Each of a floor robot's two driven wheels needs a hub between its axle and its rubber tyre; 200,000 a year.

Measure along the axle from its outer end, inboard positive. The axle is steel, 6 mm in diameter, with a flat 2.25 mm from its centre that runs from 0 to 9.1 mm. An M3 screw in its end clamps a 7 mm washer on the steel. The tyre is 16 mm wide, from −3.2 to 12.8 mm, 60 mm outside, with a free bore of 52 mm; its inside may be shaped to suit the hub.

The gearbox's face lies at 14.0 mm. A round boss on it, 13.6 mm in diameter, comes out to 9.4 mm. On the outer side, stay inside −4 mm.

Peak torque is 0.4 N·m, rated 0.12. The wheel carries up to 11 N and gets side loads when the robot turns on the spot. The tyre must neither slip round nor walk off.

The gearbox's boss reaches into the wheel, so the hub is a cup, open inboard, with a 2 mm disc at its outer face and six ribs that stop short of the boss.

The rim is 53.2 mm across, which stretches the tyre by 1.2 mm. Stretch alone could let it creep, so a bead 3.3 mm wide and 0.9 mm high holds it sideways, and twelve keys turn it. At 0.4 N·m each key pushes with only 1.2 N.

The D-shaped bore is 8.95 mm long. At peak torque the flat's edge sees about 3 × 400 / (1.98² × 8.95) = 34 MPa, and 10 MPa at rated torque, which ABS takes, once the flat bears over its whole length. A new hub doesn't yet: the bore's draft of 0.6° leaves 0.09 mm more play at its inboard end, so the outer end bears first, and its edge yields a little until it has bedded in. It holds, for at 40 MPa on half the flat's width, 2 × 400 / (1.98² × 40) = 5.1 mm of length carries the peak torque. The hub ends 0.15 mm short of the axle's end. So the screw clamps its washer on steel, can't relax as plastic creeps, and just keeps the hub captive. A 9 mm pocket clears the washer.

It is injection moulded and parted round the bead, so the rim drafts to both sides.

The model, in FreeCAD:

```python
"""Wheel hub. z runs outward along the axle, whose outer end lies at z = 32.3: a place in the brief is 32.3 - z."""

import math
import FreeCAD as App
import Part
from FreeCAD import Vector

DRAFT = 0.5
STEEP = 1
THIN_BLEND = 1
RIB_BLEND = 0.7
TYRE_W = 16
HUB_D = 53
HUB_KEYS = 12
BEAD_W = 4
BEAD_H = 1
WHEEL_FROM = 19.5
AXLE_D = 6
AXLE_FLAT = 2.25
HUB_SEAT = 23.2
AXLE_TO = 32.3
ORIGIN = Vector(0, 0, 0)
X = Vector(1, 0, 0)
Z = Vector(0, 0, 1)


def narrowing(start, end, draft):
    return abs(end - start) * math.tan(math.radians(draft))


def disc(diameter, start, end, draft, tip=0):
    """A disc from one height to another; it narrows on the way by the draft. tip rounds its end, or a pocket's floor."""
    radius, height = diameter / 2, abs(end - start)
    base, way = Vector(0, 0, start), Vector(0, 0, end - start)
    if draft:
        body = Part.makeCone(radius, radius - narrowing(start, end, draft), height, base, way)
    else:
        body = Part.makeCylinder(radius, height, base, way)
    if tip:
        body = body.makeFillet(tip, [e for e in body.Edges if abs(e.CenterOfMass.z - end) < 0.001])
    return body.rotated(ORIGIN, Z, 45)


def turned(*corners):
    """Revolves a profile of (radius, height) about the axle."""
    points = [Vector(r, 0, z) for r, z in corners]
    face = Part.Face(Part.makePolygon(points + points[:1]))
    return face.revolve(ORIGIN, Z, 360).rotated(ORIGIN, Z, 45)


def polar(body, count):
    return [body.rotated(ORIGIN, Z, i * 360 / count) for i in range(count)]


def flatted(diameter, flat, start, end, draft):
    """A drafted disc with a drafted flat on its +y side."""
    points = [
        Vector(-diameter, -diameter, start),
        Vector(-diameter, flat, start),
        Vector(-diameter, flat - narrowing(start, end, draft), end),
        Vector(-diameter, -diameter, end),
    ]
    below = Part.Face(Part.makePolygon(points + points[:1])).extrude(Vector(2 * diameter, 0, 0))
    return disc(diameter, start, end, draft).common(below)


HUB_END = AXLE_TO - 0.15  # the screw clamps its washers on the steel, and the hub is captive under them
RIM_MIDDLE = WHEEL_FROM + TYRE_W / 2


def hub_keys(start, end):
    x0, x1 = HUB_D / 2 - 0.3 - 1.2, HUB_D / 2 - 0.3 + 1.2
    inset = narrowing(start, end, STEEP)
    key = Part.makeWedge(x0, 0, -1, -1 + inset, x0 + inset,
                         x1, abs(end - start), 1, 1 - inset, x1 - inset)
    key = key.rotated(ORIGIN, X, math.copysign(90, end - start))
    return polar(key.translated(Vector(0, 0, start)), HUB_KEYS)


def bead():
    """Section of the rib round the hub that keeps the tyre on sideways."""
    foot, top, flank = HUB_D / 2 - 1, HUB_D / 2 + BEAD_H, 0.6
    return [(foot, RIM_MIDDLE - BEAD_W / 2), (top, RIM_MIDDLE - BEAD_W / 2 + flank), (top, RIM_MIDDLE + BEAD_W / 2 - flank), (foot, RIM_MIDDLE + BEAD_W / 2)]


def spokes(start, end):
    """Six ribs that hang from the web; their sides blend into it by RIB_BLEND."""
    length, half = HUB_D / 2 - 5.2, 1.4 / 2
    x = HUB_D / 4 + 1.4 - length / 2
    slope = math.radians(DRAFT)
    reach = RIB_BLEND / math.tan(math.radians(45 + DRAFT / 2))  # from the sharp corner to where the blend starts
    centre = Vector(x, half + reach, start - RIB_BLEND)
    to_corner = (Vector(x, half, start) - centre).normalize()
    right = [
        Vector(x, half - narrowing(start, end, DRAFT), end),
        Vector(x, half - reach * math.sin(slope), start - reach * math.cos(slope)),
        centre + to_corner * RIB_BLEND,
        Vector(x, half + reach, start),
    ]
    left = [Vector(p.x, -p.y, p.z) for p in right]
    outline = Part.Wire([
        Part.LineSegment(left[0], right[0]).toShape(),
        Part.LineSegment(right[0], right[1]).toShape(),
        Part.Arc(right[1], right[2], right[3]).toShape(),
        Part.LineSegment(right[3], left[3]).toShape(),
        Part.Arc(left[3], left[2], left[1]).toShape(),
        Part.LineSegment(left[1], left[0]).toShape(),
    ])
    return polar(Part.Face(outline).extrude(Vector(length, 0, 0)), 6)


inner, outer, seat = WHEEL_FROM, WHEEL_FROM + TYRE_W, HUB_END

rim = [turned(*bead())]
for end in (inner, outer):
    rim.append(disc(HUB_D + 0.2, RIM_MIDDLE, end, STEEP))
    rim += hub_keys(RIM_MIDDLE, end + math.copysign(0.5, RIM_MIDDLE - end))
hub = rim[0].multiFuse(rim[1:]).removeSplitter()
hub = hub.cut(disc(HUB_D - 3.7, inner, outer - 2, 0.7, tip=THIN_BLEND))

hub = hub.multiFuse(spokes(outer - 2, HUB_SEAT + 2) + [
    disc(13, outer - 2, seat - 2, 0),
    disc(AXLE_D + 4.2, seat - 2, HUB_SEAT, STEEP),
]).removeSplitter()
hub = hub.cut(disc(9, outer, seat, 1))
hub = hub.cut(flatted(AXLE_D + 0.2, AXLE_FLAT + 0.11, HUB_SEAT, seat, 0.6))

result = hub.removeSplitter()
Part.show(result)
```
